- Carries one side of a sliding filter pack, and lifts it about 12 mm to press its gaskets on a deck.
- Datum: the clamp lever's axis, level, and the middle between the two brackets that guide the rail.
- Two cams on the lever, 12 mm wide and centred at ±195 mm, push from below. The rail's underside lies 8 mm above the axis when open and 20 mm when shut. The cams' contact wanders up to 12 mm inboard.
- The pack's runner, 3 mm thick, bears on top, 0 to 3 mm inboard of the axis.
- Two fixed brackets, 3 mm thick and 404 mm apart inside, guide the ends. Each has an upright slot 2.6 mm wide, centred 17 mm outboard, from 22 mm below the axis to 17 mm above. The slots are open at the foot, and the rail goes in from below.
- A stop of 20 × 16 mm sits on the front end, over the axis.
- Load: 460 N from the runner. Its front rests on the stop, its rear on the rail, from 85 to 188 mm behind the middle.
- Room: cabinet wall 30 mm outboard, filters 27 mm inboard.
- Oily surroundings; 600 a year.

A rail that rises straight needs a flat top for cams and runner, and an upright part to slide in the slots. An angle has both. I laser cut and bend it from 2 mm S235 and zinc plate it, since powder coat would scrape off under cams and runner.

Both legs are 32 mm. The level one reaches 14 mm inboard of the lever's axis, so the cams' contact, 12 mm inboard at most, stays under it. The upright one stiffens the 390 mm span between cams. At worst the runner bears 110 mm from the rear cam: 230 × 110 / 535 mm³ = 47 MPa.

The body is 402 mm long, 1 mm short of each bracket. From the upright leg a tongue runs on through each slot and 5 mm beyond, 420 mm overall. The body's ends meet the brackets, so the rail cannot slip out endways. The tongues are 26 mm high, which keeps their cut 2 mm clear of the bend and leaves 1 mm above them in the slot when raised.

The model, in build123d:

```python
"""Clamp rail. An angle that lies on the cams; in the upright unit the filters' weight lowers it.

It is drawn lying on its upright leg: x runs up, y along the lever's axis, z inboard. The origin is the middle
of that leg's lower outer edge, 18 mm outboard of the axis and, with the clamp open, 22 mm below it.
"""

from build123d import *

T2 = 2
T3 = 3
ROD_TAIL = 5
CLAMP_L = 410
CLAMP_PLAY = 1
RAIL_H = 32
RAIL_W = 32
RAIL_TAB = 26
RAIL_L = CLAMP_L - 2 * T3 - 2 * CLAMP_PLAY
FROM_X = (Align.MIN, Align.CENTER)


def flange(edge, toward, length, height, t, angle=90, leg=None):
    """A flange that starts at the middle of a sheet's edge; a negative angle folds it down."""
    axis = Axis((0, 0, 2 * t), (0, -1, 0)) if angle > 0 else Axis((0, 0, -t), (0, 1, 0))
    with BuildPart() as p:
        with BuildSketch(Plane.YZ):
            Rectangle(length, t, align=(Align.CENTER, Align.MIN))
        revolve(axis=axis, revolution_arc=abs(angle))
        add(Box(height - 2 * t, leg or length, t, align=(*FROM_X, Align.MIN), mode=Mode.PRIVATE).rotate(axis, abs(angle)))
    return Pos(*edge) * Rot(Z=toward) * p.part


with BuildPart() as p:
    with BuildSketch():
        Rectangle(RAIL_H - 2 * T2, RAIL_L, align=FROM_X)
        Rectangle(RAIL_TAB, CLAMP_L + 2 * ROD_TAIL, align=FROM_X)
    extrude(amount=T2)
    add(flange((RAIL_H - 2 * T2, 0), 0, RAIL_L, RAIL_W, T2))

result = p.part
```
